Exchangeable blocks on a laboratory shaker carry an electrical code, which two small contacts on the front of a plastic latch bar must pick up, 6,000 pieces a year. Each lies in a bed 6 mm wide and 0.8 mm deep that stands upright for 4.5 mm above the platform's top face and then leans back by 10°, on a bar 9.4 mm high; at the bed's foot a slot of 3.3 x 1.3 mm goes through the 2.5 mm floor. Underneath waits a spring pin with a flat 3 mm head, 1 N and 1.8 mm of travel, whose free end is 3.5 mm below the top face. The platform shakes at 148 m/s² and is splashed and wiped with water and 70% ethanol.

One bent strip leads the signal from the bar's front to the pin, with no wire or joint. At 6,000 a year it is stamped from C260 brass, then nickel and gold plated, because a tarnished face could spoil a weak signal.

The strip is 1 mm thick and so stands 0.2 mm proud of the bar, where the block can touch it. It is 5.8 mm wide, with 0.1 mm of play each side in the bed, and follows the 10° lean. The bend has an inside radius of 1 mm, one thickness, so that the brass doesn't crack. The top ends about 0.7 mm below that of the bar, out of the way of a block coming down.

Below, the strip narrows to a 3 mm tail that passes the slot. The 1.4 mm shoulders left on each side rest on the top face and set the depth. With 4.5 mm of tail the pin is pressed in by 4.5 - 3.5 = 1 mm, which leaves 0.8 mm of its travel for tolerances. The shoulders don't keep the strip from rising, so it is glued into its bed with epoxy, which holds it down against the pin's 1 N and also seals the slot. The strip's front and the end of its tail must stay free of glue.

CAD program (build123d, mm):

```python
"""Contact. A gilded strip; its back lies on y = 0 and its shoulders on z = 0."""

from build123d import *

KNEE = 4.5
LEAN = 10
CONTACT_W = 5.8
CONTACT_T = 1
CONTACT_H = 8.6
TAIL_W, TAIL_L = 3, 4.5
DOWN = (Align.CENTER, Align.CENTER, Align.MAX)

top = Vector(0, KNEE) + Vector(0, CONTACT_H - KNEE).rotate(Axis.Z, -LEAN)
with BuildPart() as contact:
    with BuildSketch(Plane.YZ):
        with BuildLine():
            FilletPolyline((0, -TAIL_L), (0, KNEE), top, radius=CONTACT_T)
            offset(amount=CONTACT_T, side=Side.LEFT)
        make_face()
    extrude(amount=CONTACT_W / 2, both=True)
    with Locations(*[(side * (TAIL_W + CONTACT_W) / 2, 0) for side in (-1, 1)]):
        Box(CONTACT_W, 4 * CONTACT_T, TAIL_L, align=DOWN, mode=Mode.SUBTRACT)

result = contact.part
```
